Inside a service robot, one electronics deck sits above another, and four pillars keep them apart. Both decks are bare aluminium sheet, 2.5 mm thick, with 6.6 mm holes at the four corners. The clear distance from the lower deck's top face to the upper deck's underside is 57.5 mm. An M6 stud rises 11 mm out of the lower deck at each hole; an M6 screw comes down 9.5 mm below the upper deck's underside.

The upper deck weighs less than 1 kg with its boards, though a technician may press on it with 50 N when plugging in leads. The electronics' ground is tied to a screw on the upper deck and must reach the frame through the pillars. Quantity: 1,200 a year.

The load is trivial, so ground and threads settle the design. A plastic spacer would break the path to the frame; bare aluminium keeps it, deck to pillar to deck.

I use 12 mm round bar in 6061-T6, sawn to 57.5 mm. Around an M6 thread that leaves 3 mm of wall, and the end face gives the sheet a seat wider than its 6.6 mm hole. Both ends are tapped, 16 mm deep. The stud needs 11 mm and the screw 9.5 mm, so neither bottoms before the deck is clamped, and 25.5 mm of solid bar remains between the holes.

The two ends are alike, so the pillar cannot be fitted upside down. Apart from sawing, drilling and tapping it needs no work.

CAD program (CadQuery, mm):

```python
"""Upper pillar."""

import cadquery as cq

DECK_T = 2.5
DECK_Z = (275, 335)
PILLAR_D = 12

PILLAR_L, PILLAR_TAP = DECK_Z[1] - DECK_Z[0] - DECK_T, 16

result = (
    cq.Workplane("XY")
    .circle(PILLAR_D / 2)
    .extrude(PILLAR_L)
    .cut(cq.Workplane("XY").circle(6 / 2).extrude(PILLAR_TAP))
    .cut(cq.Workplane("XY").workplane(offset=PILLAR_L - PILLAR_TAP).circle(6 / 2).extrude(PILLAR_TAP))
)
```
